This part joins a small geared stepper to the lead screw of a microscope stage and takes the screw's thrust, up to 31 N. From the shaft's axis on the motor's face, the motor has a boss 9 mm across and 1.5 high and M3 ears at ±17.5, 8 below the axis; a coupling 12 across fills 4 to 20, its first set screw at 7 is tightened from above, and two 5 x 16 x 5 bearings follow from 21 to 31 under a cap with screws at ±12.5. The whole stands on a floor 13 below the axis, with a key 4 wide and 1.6 high along it and M3 screws from below at ±13, 16 from the motor; the stage passes 13 above the axis. A round tower 24 across rises from the floor past the housing, its middle 28 to one side of the axis and 40 from the motor's face. The motor runs warm, and the workshop needs 20 a year.

Motor, coupling and bearings must share one axis, so a single tunnel 31 long holds them all. PETG stands the motor's warmth. It is printed with the bearing end upward, and the seat is then bored to 16, since printed holes come out small.

The tunnel is 13.5 across, which clears the coupling by 0.75 and leaves a shoulder behind the bearings. Two bearings side by side hold the screw against tilt as well as thrust. A 9.2 pilot centres the motor.

Only the first 9 mm are 43 wide, for the inserts behind the motor's ears; beyond that the body narrows to 35, and its corner clears the tower by 1.8. The top is 10.5 above the axis, 2.5 under the stage, and has a gabled opening for the set screw's key.

A groove in the foot fits the floor's key and squares the housing. Thrust tips it by 31 x 13 = 403 N mm, which pulls the two floor screws with 403/15 = 27 N together.

The part in FreeCAD (millimetres):

```python
"""Screw housing. Origin: the shaft's axis on the motor's face; +z runs along the screw to the bearings, and +y is up as mounted, so UP and DOWN below are the way it is printed."""

import FreeCAD as App
import Part
from FreeCAD import Vector

WALL = 2  # web at the motor's end, which the pilot goes through
GAP = 0.2  # push fit between prints
LEAD_IN = 0.5
INSERT_D = 4
INSERT_HOLE = 7
BOSS = 9  # round an insert
BIG_PILOT = 2.3  # for 2.9 tapping screws
CAN_OFFSET = 8
EAR_PITCH = 35
SHAFT_L = 10
SHAFT_BOSS_D = 9
COUPLING_HUB = 6
COUPLING_DISC = 4
COUPLING_Z, COUPLING_L = SHAFT_L - COUPLING_HUB, 2 * COUPLING_HUB + COUPLING_DISC
COUPLING_SCREWS = [COUPLING_HUB / 2, COUPLING_L - COUPLING_HUB / 2]
SHIM_T = 1
BEARING_D = 16
BEARING_W = 5
BEARING_Z = COUPLING_Z + COUPLING_L + SHIM_T
BEARING_CAP_SCREW = 12.5
HOUSING_W, HOUSING_BACK, HOUSING_TOP, HOUSING_L, HOUSING_BORE = 43, 13, 10.5, BEARING_Z + 2 * BEARING_W, 13.5
HOUSING_SCREW_X, HOUSING_SCREW_Z, HOUSING_FLANGE, HOUSING_KEY = 13, 16, 9, (4, 1.6)
UP = Vector(0, 0, 1)
DOWN = Vector(0, 0, -1)
NEAR = Vector(0, -1, 0)


def block(x0, x1, y0, y1, z0, z1):
    return Part.makeBox(abs(x1 - x0), abs(y1 - y0), abs(z1 - z0), Vector(min(x0, x1), min(y0, y1), min(z0, z1)))


def bores(shape, points, way, d, depth):
    """Holes that go in at points, on a face that looks along way."""
    for p in points:
        shape = shape.cut(Part.makeCylinder(d / 2, depth, Vector(*p), way * -1))
    return shape


def lead_in(shape, points, way, d, size=LEAD_IN):
    for p in points:
        shape = shape.cut(Part.makeCone(d / 2 + size, d / 2, size, Vector(*p), way * -1))
    return shape


def prism(points, along):
    """The polygon, drawn out by the vector along."""
    points = [Vector(*p) for p in points]
    return Part.Face(Part.makePolygon(points + points[:1])).extrude(along)


def gabled(x, z0, width, height, y0, y1):
    """An opening in an upright wall with a 45 degree roof, which prints without support."""
    w = width / 2
    profile = [(x - w, z0), (x + w, z0), (x + w, z0 + height), (x, z0 + height + w), (x - w, z0 + height)]
    return prism([(px, y0, pz) for px, pz in profile], Vector(0, y1 - y0, 0))


def at_height(points, z):
    return [(x, y, z) for x, y in points]


EARS = [(s * EAR_PITCH / 2, -CAN_OFFSET) for s in (-1, 1)]

w, narrow = HOUSING_W / 2, HOUSING_SCREW_X + BOSS / 2
profile = [(-w, -HOUSING_BACK), (w, -HOUSING_BACK), (w, -3), (9, HOUSING_TOP), (-9, HOUSING_TOP), (-w, -3)]
housing = prism(at_height(profile, 0), UP * HOUSING_L)
for s in (-1, 1):
    housing = housing.cut(block(s * narrow, s * w, -HOUSING_BACK, HOUSING_TOP, HOUSING_FLANGE, HOUSING_L))
key_w, key_h = HOUSING_KEY[0] + GAP, HOUSING_KEY[1] + GAP
housing = housing.cut(block(-key_w / 2, key_w / 2, -HOUSING_BACK - key_h, -HOUSING_BACK + key_h, 0, HOUSING_L))
housing = bores(housing, [(0, 0, 0)], DOWN, SHAFT_BOSS_D + GAP, WALL)  # pilot for the motor's boss
housing = lead_in(housing, [(0, 0, 0)], DOWN, SHAFT_BOSS_D + GAP)
housing = bores(housing, [(0, 0, HOUSING_L)], UP, HOUSING_BORE, HOUSING_L - WALL)
housing = bores(housing, [(0, 0, HOUSING_L)], UP, BEARING_D, HOUSING_L - BEARING_Z)  # seat of two 625 bearings
housing = lead_in(housing, [(0, 0, HOUSING_L)], UP, BEARING_D)
housing = housing.cut(gabled(0, COUPLING_Z + COUPLING_SCREWS[0] - 2.5, 5, 4, 0, HOUSING_TOP))  # for the key
housing = bores(housing, [(s * BEARING_CAP_SCREW, 0, HOUSING_L) for s in (-1, 1)], UP, BIG_PILOT, 8)
housing = bores(housing, at_height(EARS, 0), DOWN, INSERT_D, INSERT_HOLE)
housing = bores(housing, [(s * HOUSING_SCREW_X, -HOUSING_BACK, HOUSING_SCREW_Z) for s in (-1, 1)], NEAR, INSERT_D, INSERT_HOLE)

result = housing.removeSplitter()
Part.show(result)
```
